The tool face of a small robot arm: whatever the user mounts is screwed here.

- Datum: the last reducer's output face and its axis. The tool face must lie 9.5 mm out.
- Tool side to ISO 9409-1-31.5-4-M5: boss 40 h8, free for 6 mm; recess 20 H7; four M5 threads on a 31.5 mm circle; one 5 H7 hole, 6 deep, on that circle.
- Reducer side: 57 mm output with an 18 mm bore to centre on, six M3 threads on a 49 mm circle, and a 3 mm dowel hole on that circle, midway between two of the threads. An O-ring in its face lies within 24.5 mm diameter and keeps the grease in.
- Loads: 210 N in an emergency stop, acting 150 mm out; 23 N m of twist.
- Tools are changed often.
- 400 a year.

The standard fixes the front and the reducer fixes the back. What remains is how to join them in 9.5 mm.

Threads and a pin hole that see many tool changes call for steel, so I take C45. Boss, recess and pilot must run true to each other, so the part is turned, then drilled and blackened.

The boss needs 6 mm free, which leaves 3.5 mm for the 57 mm collar. Its six M3 screws are countersunk flush, or their heads would take up part of the 6 mm. With 2 kN each, friction holds 6 × 2,000 × 0.15 × 0.0245 = 44 N m, against 23. The emergency moment of 32 N m adds about 430 N to the most loaded screw.

An 18 mm pilot, 2 mm high, centres the part, and a pressed 3 mm dowel clocks it.

The M5 threads run right through for full depth. They lie outside the O-ring, so no grease escapes. A tool's screws may reach in 9 mm at most: past 9.5 mm they press on the reducer, force the flange off its M3 screws and leave the tool loose. The user's manual must give this limit. A small groove in the collar's rim marks the zero position.

The model, in CadQuery:

```python
"""Tool flange. ISO 9409-1-31.5-4-M5; z = 0 lies on the reducer's output."""

import cadquery as cq

FLANGE_L = 84
CLEAR = 3.4
SUNK_HEAD = 2.24  # ISO 10642: head diameter over thread diameter
LEAD_IN = 0.5
MARK = (3, 7)  # a drilled groove on each side of a joint's seam: the two line up at the axis' zero

# the reducer's output
OUT_D, OUT_PCD, OUT_COUNT, OUT_SCREW = 57, 49, 6, 3
SHAFT = 18
DOWEL_D, DOWEL_PCD = 3, 49

DOWEL_FIT = 0.02
FLANGE_OUT_Z = -74.5
ISO_BOSS, ISO_RECESS, ISO_PCD, ISO_PIN = 40, 20, 31.5, 5  # ISO 9409-1-31.5-4-M5
ISO_THREAD = 5
COLLAR_T = 3.5
FLANGE_HIGH, FLANGE_PILOT_H, ISO_RECESS_DEPTH = FLANGE_L + FLANGE_OUT_Z, 2, 4

r, boss, pilot, high = OUT_D / 2, ISO_BOSS / 2 - 0.01, SHAFT / 2, FLANGE_HIGH

# collar, boss and pilot
flange = (
    cq.Workplane("XY")
    .circle(r)
    .extrude(COLLAR_T)
    .faces(">Z")
    .workplane()
    .circle(boss)
    .extrude(high - COLLAR_T)
    .faces(">Z")
    .edges()
    .chamfer(0.5)
    .faces("<Z")
    .workplane()
    .circle(pilot)
    .extrude(FLANGE_PILOT_H)
    .faces("<Z")
    .edges()
    .chamfer(0.3)
)

# recess, with its lead-in
flange = (
    flange.faces(">Z")
    .workplane()
    .hole(ISO_RECESS, ISO_RECESS_DEPTH)
    .faces(">Z")
    .edges(cq.selectors.RadiusNthSelector(0))
    .chamfer(LEAD_IN)
)

# the tool's pin and threads
flange = (
    flange.faces(">Z")
    .workplane()
    .pushPoints([(ISO_PCD / 2, 0)])
    .hole(ISO_PIN, 6)  # H7, to ISO 9409-1: the tool brings the pin
    .faces(">Z")
    .workplane()
    .polarArray(ISO_PCD / 2, 45, 360, 4)
    .hole(ISO_THREAD, high)
)

# the collar's mark, dowel hole and screw holes
flange = (
    flange.faces(">Z")
    .workplane(offset=COLLAR_T - high)
    .pushPoints([(-r, 0)])
    .hole(MARK[0], COLLAR_T)
    .faces(">Z")
    .workplane(offset=COLLAR_T - high)
    .pushPoints([(DOWEL_PCD / 2, 0)])
    .hole(DOWEL_D - DOWEL_FIT, COLLAR_T)
    .faces(">Z")
    .workplane(offset=COLLAR_T - high)
    .polarArray(OUT_PCD / 2, 180 / OUT_COUNT, 360, OUT_COUNT)
    .cskHole(CLEAR, SUNK_HEAD * OUT_SCREW, 90, COLLAR_T)  # flush, so that all 6 mm of the boss are free
)

result = flange
```
